- Screwed plug that closes the air cylinder on top of a glue valve.
- Datum: top face of the cylinder's body, 32 mm square with its corners cut off.
- Body: M22 x 1 thread from 2.2 to 7.8 deep, with a plain 22.2 mm mouth above it.
- An air port enters from the side; its upper edge is 8.5 deep and must stay open.
- Pressure: up to 6 bar, switched at every shot. It must not leak.
- Removed for service with a pin spanner: two 3 mm pins, 12 apart.
- Number needed: 200 a year.

Air at 6 bar on the 22.2 mm mouth lifts the plug with 387 mm² x 0.6 MPa = 232 N. Just over 3 mm of M22 x 1 thread carries that easily, so the plug can be short. It reaches 6.2 mm down, 2.3 mm clear of the port.

An O-ring of 1.5 mm cord seals in the plain mouth, above the thread. The neck there is 19.8 mm, which leaves 1.2 mm for the cord: 20 percent squeeze. The 27 mm head closes that space and seats on the body, so tightening cannot change the squeeze. But the ring stands 19.8 + 2 x 1.5 = 22.8 mm across on the neck, and the body's 22.2 mm mouth is drawn with a sharp edge, which can shave it as the plug is screwed in. So the body's designer is asked for a 0.4 mm x 45° chamfer on that mouth, 23 mm wide at the face, which it must get before the body is made; 1.8 mm of plain bore is left for the cord. The head suits it: it reaches 2 mm past the chamfer all round, and seats on the flat face there.

It is turned from 6061-T6 bar, and the two 3.2 mm spanner holes are drilled 4 mm deep in a jig. They stay blind, with 5 mm of metal below. It is anodised.

CAD program (CadQuery, mm):

```python
"""Air cap. Heights count from the glue valve's tip: the top face of the cylinder's body lies at z = 233 (AIR_TOP)."""

import cadquery as cq

SPANNER_HOLES, SPANNER_PIN = (-6, 6), 3.2
AIR_TOP = 233
AIR_THREAD = 22


def half_section(*points):
    """The outline (diameter, height) of a round piece, to revolve about z."""
    return cq.Workplane("XZ").polyline([(d / 2, z) for d, z in points]).close()


def make_air_cap():
    cap = half_section((0, AIR_TOP - 6.2), (AIR_THREAD - 1.5, AIR_TOP - 6.2), (AIR_THREAD, AIR_TOP - 5.45), (AIR_THREAD, AIR_TOP - 2.15), (19.8, AIR_TOP - 2.15), (19.8, AIR_TOP),
                       (27, AIR_TOP), (27, AIR_TOP + 2.5), (26, AIR_TOP + 3), (0, AIR_TOP + 3)).revolve(360, (0, 0), (0, 1))
    spanner_holes = (
        cq.Workplane("XY", origin=(0, 0, AIR_TOP + 3))
        .pushPoints([(x, 0) for x in SPANNER_HOLES])
        .circle(SPANNER_PIN / 2)
        .extrude(-4)
    )
    return cap.cut(spanner_holes)


result = make_air_cap()
```
